A bracket is wanted for the camera in a robot's tilting head. All sizes are from the tilt axis (x, sideways), y back, z up.

The camera's board is 30 x 25 mm and faces forward, its back at y = -21. It has four M2.5 holes at x = ±12, z = 5.5 and 24.5. Its lead's socket stands 3.8 mm off the back, in the middle of the top edge. The plug, 6.8 mm wide, goes in from above, and the lead comes over from behind.

The tilt drive's frame begins at y = -14, so the bracket has the 7 mm between.

It hangs from the head's roof. Two M2 screws come down at x = ±8, y = -8, through a stack whose underside is at z = 38, and need threads below it. Another piece starts at y = -4.4.

The camera weighs about 12 g with its lens, and must keep its aim through falls. 1,000 a year.

The camera needs a flat plate behind it and a hold on the roof above, in only 7 mm of depth. A plate of 1.5 mm aluminium 5052-H32 with two tabs folded back at its top fits, laser cut and press-brake folded.

The plate lies from y = -16.5 to -15, 1 mm ahead of the drive's frame. Four 6 mm clinch standoffs start at its rear face and pass through it, which puts the board's back at y = -21. That leaves 4.5 mm between board and plate, enough for the 3.8 mm socket.

The two tabs are 7 mm wide and stand 9 mm apart. The 6.8 mm plug goes in between them, and the lead comes over the plate's lower middle. Each tab lies under the stack with a clinch nut for its screw, and ends at y = -4.8.

The plate is 34 mm wide, so there is sheet all round the standoffs. Whether the aim survives falls is to be tested.

CAD program (CadQuery, mm):

```python
"""Camera bracket. Hangs behind the camera by the two screws that come down through the head's roof."""

from math import cos, radians, sin
import cadquery as cq

BOTH = (-1, 1)
T = 1.5
R = T
NUT_HOLE = 3.6
CLINCH_D = 4.2
HOOD_Z = 41
HOOD_SCREW_X = 8
VISOR_SCREW_Y = -8
LENS_Z = 15
CAMERA_PLATE = -16.5
CAMERA_HOLES = [(s * 12, k * 9.5) for s in BOTH for k in BOTH]  # about the lens


def mirrored(points):
    """The whole outline from its half at positive u."""
    return [*points, *[(-x, z) for x, z in reversed(points)]]


def corners(*points):
    """Picks the edges through the plate at the corners (x, z), on both sides."""
    return lambda e: any(abs(abs(e.Center().x) - x) < 0.01 and abs(e.Center().z - z) < 0.01 for x, z in points)


under, wide, tab = HOOD_Z - 3 * T, 17, (4.5, 11.5)

plate = (
    cq.Workplane("XZ", origin=(0, CAMERA_PLATE + T, 0))
    .polyline(mirrored([(11, 0.5), (11, -3.5), (wide, -3.5), (wide, 29.5), (tab[1], 31), (tab[1], under - R), (tab[0], under - R), (tab[0], 28)]))
    .close()
    .extrude(T)
)
plate = plate.edges("|Y").filter(corners((11, 0.5))).fillet(1)
plate = plate.edges("|Y").filter(corners((11, -3.5), (wide, 29.5), (tab[0], 28))).fillet(2)
plate = plate.edges("|Y").filter(corners((wide, -3.5))).fillet(3)
plate = plate.faces("<Y").workplane(origin=(0, 0, LENS_Z)).pushPoints(CAMERA_HOLES).hole(CLINCH_D)

# bend and screw tab, drawn from the side
bend_y, bend_z = CAMERA_PLATE + T + R, under - R
tip = VISOR_SCREW_Y + 3.2
c, s = cos(radians(45)), sin(radians(45))
ear = (
    cq.Workplane("YZ", origin=(tab[0], 0, 0))
    .moveTo(CAMERA_PLATE, bend_z)
    .threePointArc((bend_y - (R + T) * c, bend_z + (R + T) * s), (bend_y, under + T))
    .lineTo(tip, under + T)
    .lineTo(tip, under)
    .lineTo(bend_y, under)
    .threePointArc((bend_y - R * c, bend_z + R * s), (CAMERA_PLATE + T, bend_z))
    .close()
    .extrude(tab[1] - tab[0])
    .edges("|Z and >Y")
    .fillet(1.5)
    .faces(">Z")
    .workplane(origin=(HOOD_SCREW_X, VISOR_SCREW_Y, 0))
    .hole(NUT_HOLE)
)

result = plate.union(ear).union(ear.mirror("YZ"))
```
